Inside a robot joint's reducer, three planets (33 teeth, module 0.6, 25° pressure angle, shifted 0.2 inward) circle a 12-tooth sun at 13.5 mm radius and need a fixed internal gear round them. It sits in an aluminium housing, in a 51.5 mm bore, 5.8 mm deep, between a floor and a lid 5.9 mm above it. The planets' teeth run from 0.2 to 5.6 mm above that floor. Three 2 mm steel pins stand 7.5 mm up from the floor, into notches in the lid, evenly spaced on a 51.5 mm circle, and take the torque, which peaks at 39 N·m. It runs in grease; we need 1,000 a year.

Sun and planets fix the count: 12 + 2 x 33 = 78 teeth. I turn the ring from 42CrMo4 tube, broach the teeth through and harden them, then grind the outside to 51.54 mm for a press in the housing.

A press in aluminium loosens as the joint warms, so the torque goes to the pins. Each has a half-round groove of 2.02 mm in the ring's edge, and the load is 39 / (3 x 0.0258) = 500 N a pin, or about 43 MPa of shear over the ring's 5.8 mm. The grooves have a lead-in, and the pins clock the ring before its press begins.

The bore is 45.5 mm. That shortens the tips enough to clear the planets' roots by 0.2 mm. The 5.8 mm width covers the planets' 5.4 mm teeth with 0.2 mm over at each end, and leaves 0.1 mm under the lid.

The model, in CadQuery:

```python
"""First ring gear."""

import cadquery as cq
from math import acos, cos, degrees, pi, radians, sin, tan

LEAD_IN = 0.3
SLIP = 0.02  # of a groove over its pin, on the diameter

PRESSURE_ANGLE = 25
SHIFT = 0.2  # outward on the suns, inward on planets and rings
THINNING = 0.025  # off each tooth
MODULE = 0.6
FIRST_SUN_TEETH, FIRST_PLANET_TEETH = 12, 33
FIRST_RING_TEETH = FIRST_SUN_TEETH + 2 * FIRST_PLANET_TEETH
FIRST_RING_BORE = 45.5
PLANET_ANGLE = -90
FIRST_RING_D, FIRST_RING_LENGTH, FIRST_RING_PRESS = 51.5, 5.8, 0.04
RING_KEYS = 3
RING_KEY_D = 2


def polar(radius, angle):
    return radius * cos(radians(angle)), radius * sin(radians(angle))


def gear_outline(module, teeth, shift, thinning, extra_tip=0, turn=0, crown=0):
    """Spur teeth, the first one at turn from +X; each flank is two arcs through five points of the involute, and ends crown below a rounded tip."""
    pressure = radians(PRESSURE_ANGLE)
    tip_d = module * (teeth + 2 + 2 * shift)
    root = (tip_d - 4.5 * module) / 2  # outside the base circle
    tip = tip_d / 2 + extra_tip
    base = module * teeth * cos(pressure) / 2
    at_base = (pi / 2 + 2 * shift * tan(pressure) - thinning / module) / teeth + tan(pressure) - pressure
    radii = [root + (tip - crown - root) * (k / 4) ** 2 for k in range(5)]
    flank = [(r, degrees(at_base - tan(acos(base / r)) + acos(base / r))) for r in radii]
    foot, pitch = flank[0][1], 360 / teeth

    outline = cq.Workplane("XY").moveTo(*polar(root, turn - foot))
    for k in range(teeth):
        middle = turn + k * pitch
        rising = [polar(r, middle - half) for r, half in flank]
        falling = [polar(r, middle + half) for r, half in reversed(flank)]
        outline = (
            outline.threePointArc(rising[1], rising[2])
            .threePointArc(rising[3], rising[4])
            .threePointArc(polar(tip, middle), falling[0])
            .threePointArc(falling[1], falling[2])
            .threePointArc(falling[3], falling[4])
            .threePointArc(polar(root, middle + pitch / 2), polar(root, middle + pitch - foot))
        )
    return outline.close()


# What the broach takes out of the ring gear, with rounded roots; a gap faces each planet.
ring_gaps = gear_outline(
    MODULE, FIRST_RING_TEETH, -SHIFT, -THINNING, MODULE / 4, PLANET_ANGLE, MODULE / 8
).extrude(FIRST_RING_LENGTH)

ring = (
    cq.Workplane("XY")
    .circle((FIRST_RING_D + FIRST_RING_PRESS) / 2)
    .circle(FIRST_RING_BORE / 2)
    .extrude(FIRST_RING_LENGTH)
    .edges("%CIRCLE")
    .chamfer(LEAD_IN)
    .cut(ring_gaps)
)

result = (
    ring.faces("<Z")
    .workplane(origin=(0, 0, 0))
    .polarArray(FIRST_RING_D / 2, 0, 360, RING_KEYS)
    .cskHole(RING_KEY_D + SLIP, RING_KEY_D + 2 * LEAD_IN, 90)
)
```
